Behind each end wall of a van's cargo room sits a bay with a computer or a sensor hub. Fitters reach it through a window, which needs a removable cover.

The window is 660 mm wide and 440 mm high in a flat aluminium wall 1.5 mm thick. From its centre, M5 threads are fixed in the wall at x = -345, 0 and 345 mm, y = ±235 mm. The cover goes on from the cargo side. Two load rails cross the wall above and below, and leave a clear height of 525 mm centred on the window. The nearest unit stands 28 mm behind the wall's cargo face.

The rails stop the main load, but a loose 20 kg parcel can still press on the middle with 160 N. The place is dry. One fitter should handle it alone. 4,000 a year.

The cover only has to close a hole and keep a stray parcel off the electronics. A flat 5052 sheet, 2 mm thick and laser-cut, does that with no folding.

It is 720 x 500 mm, so it laps the window by 30 mm all round, with the screws in the middle of the lap. That leaves about 12 mm to each load rail, and the cover comes straight off. Six 5.5 mm holes give the M5 screws a little play, so all of them start by hand. The corners are rounded to 10 mm, as people handle it.

With 160 N on its middle and its edges free to tilt, the sheet gives by about 9 mm. The nearest unit is 28 mm away. It weighs under 2 kg, so one hand can hold it while the other drives the screws.

CAD program (FreeCAD, mm):

```python
"""Service cover."""

import FreeCAD as App
import Part
from FreeCAD import Vector

PANEL_WINDOW = (660, 440)
PANEL_LAP = 30
COVER_T = 2
PANEL_SCREWS = [(x * (PANEL_WINDOW[0] + PANEL_LAP) / 2, y * (PANEL_WINDOW[1] + PANEL_LAP) / 2) for x in (-1, 0, 1) for y in (-1, 1)]

width, height = (size + 2 * PANEL_LAP for size in PANEL_WINDOW)
plate = Part.makeBox(width, height, COVER_T, Vector(-width / 2, -height / 2, 0))
corners = [e for e in plate.Edges if abs(e.CenterOfMass.z - COVER_T / 2) < 1e-6]
plate = plate.makeFillet(10, corners)

holes = [Part.makeCylinder(5.5 / 2, COVER_T + 2, Vector(x, y, -1)) for x, y in PANEL_SCREWS]

result = plate.cut(holes)
Part.show(result)
```
